On an inspection machine, a travelling arm drags the upper end of a cable carrier along. Design the bracket between them; ten are needed a year. All positions are from the rear one of two M5 threads in the arm's flat top; the other is 32 mm further forward. The arm ends 29 mm behind the datum, and its right edge is 23 mm to the right. The carrier's end bracket needs a level seat 44 mm above the arm, with two M4 screws 95 mm to the right, 54 and 70 mm behind. It is 50 mm wide, centred 62 mm behind. A clamp for the cables needs one more M4 screw at the same level, 66 mm to the right and 62 mm behind. A motor-driven axis to the right of the arm rises up to 4 mm above its top. The carrier pulls down with 10 N at most, 123 mm to the right.

The seat lies up, to the right of and behind the only place where the bracket can be fixed. One strip of 3 mm 5052 sheet does this with two bends: a foot on the arm, an upright, and a level head that passes over the motor.

The strip is 72 mm wide at the bends. Behind the arm's end the head widens into a wing that reaches 60 mm further back and carries both the carrier and the cable clamp. The wing begins clear of the upright, so both bends run straight across the strip and need no relief cuts. The inside radius is 4 mm, more than the sheet's thickness, which this alloy takes without cracking.

The foot points away from the head, so a driver reaches its screws from straight above. The 10 N act 102 mm from the upright, so the head's bending stress is 10 x 102 / (72 x 3² / 6) = 9 MPa. The holes have clearance, which lets the carrier be lined up.

CAD program (CadQuery, mm):

```python
"""Carrier mast. Its wing carries the carrier's moving end, and the clamp for the cables that leave it.

It is drawn in the machine's coordinates: x to the right, y to the rear, z up.
The brief's datum, the rear M5 thread in the arm's top, lies at (-418, 263, 1082.5).
"""

import math
import cadquery as cq

CLEAR = {3: 3.4, 4: 4.5, 5: 5.5, 6: 6.6, 8: 9, 10: 11}
PORTAL_Y = 247
PORTAL_TOP = 905
BED_T = 12
SLIDER_TOP = 74
X_FACE = PORTAL_TOP + BED_T
SADDLE_Z = X_FACE + SLIDER_TOP
SADDLE_W = 90
SADDLE_T = 12
ARM_H = 80
ARM_SKIM = 0.5
ARM_REAR = PORTAL_Y + SADDLE_W / 2
ARM_Z = SADDLE_Z + SADDLE_T - ARM_SKIM + ARM_H / 2
ARM_TOP = ARM_Z + ARM_H / 2
STRIP_T, STRIP_R, STRIP_X, STRIP_FOOT, STRIP_SCREW_X = 3, 4, -400, -432, -418
LINK = 40
LINK_H = 24
LINK_W = 50
LINKS_LOW = 3
LINKS_BEND = 6
LINKS_HIGH = 7
CARRIER_R = LINK / 2 / math.sin(math.pi / 2 / LINKS_BEND)
CARRIER_Y, CARRIER_FIXED, TRAY_Z = 325, -135, 972
CARRIER_MOVING = CARRIER_FIXED + (LINKS_LOW - LINKS_HIGH) * LINK
CARRIER_END_HOLES = [(-28, -8), (-28, 8)]
MAST_TOP, MAST_REACH, MAST_TIE = TRAY_Z + 2 * CARRIER_R, CARRIER_MOVING - LINK_H / 2, CARRIER_MOVING - LINK - 17
MAST_Y, MAST_WING, MAST_SCREWS = (220, ARM_REAR), (MAST_TIE - 14, CARRIER_Y + LINK_W / 2 + 2), (231, 263)  # the wing's left and rear edge


def arm_strip(top, reach, across, screws):
    """A strip whose foot is screwed on the arm, and whose head reaches to the right; it is drawn where it stands."""
    foot = ARM_TOP + STRIP_T
    inner_x = STRIP_X + STRIP_T
    middle = sum(across) / 2

    def corners(*points):
        first, second = [cq.selectors.NearestToPointSelector((x, middle, z)) for x, z in points]
        return first + second

    return (
        cq.Workplane("XZ", origin=(0, across[0], 0))
        .polyline([
            (reach, top), (STRIP_X, top), (STRIP_X, foot), (STRIP_FOOT, foot),
            (STRIP_FOOT, ARM_TOP), (inner_x, ARM_TOP), (inner_x, top - STRIP_T), (reach, top - STRIP_T),
        ])
        .close()
        .extrude(across[0] - across[1])
        .edges(corners((STRIP_X, top), (inner_x, ARM_TOP)))
        .fillet(STRIP_R + STRIP_T)
        .edges(corners((inner_x, top - STRIP_T), (STRIP_X, foot)))
        .fillet(STRIP_R)
        .copyWorkplane(cq.Workplane("XY", origin=(0, 0, foot)))
        .pushPoints([(STRIP_SCREW_X, y) for y in screws])
        .hole(CLEAR[5], STRIP_T)
    )


MAST_HOLES = [(CARRIER_MOVING + x, CARRIER_Y + y) for x, y in CARRIER_END_HOLES] + [(MAST_TIE, CARRIER_Y)]

wing = (
    cq.Workplane("XY", origin=(MAST_WING[0], MAST_Y[1], MAST_TOP - STRIP_T))
    .box(MAST_REACH - MAST_WING[0], MAST_WING[1] - MAST_Y[1], STRIP_T, centered=False)
)

mast = (
    arm_strip(MAST_TOP, MAST_REACH, MAST_Y, MAST_SCREWS)
    .union(wing)
    .copyWorkplane(cq.Workplane("XY", origin=(0, 0, MAST_TOP)))
    .pushPoints(MAST_HOLES)
    .hole(CLEAR[4], STRIP_T)
)

result = mast
```
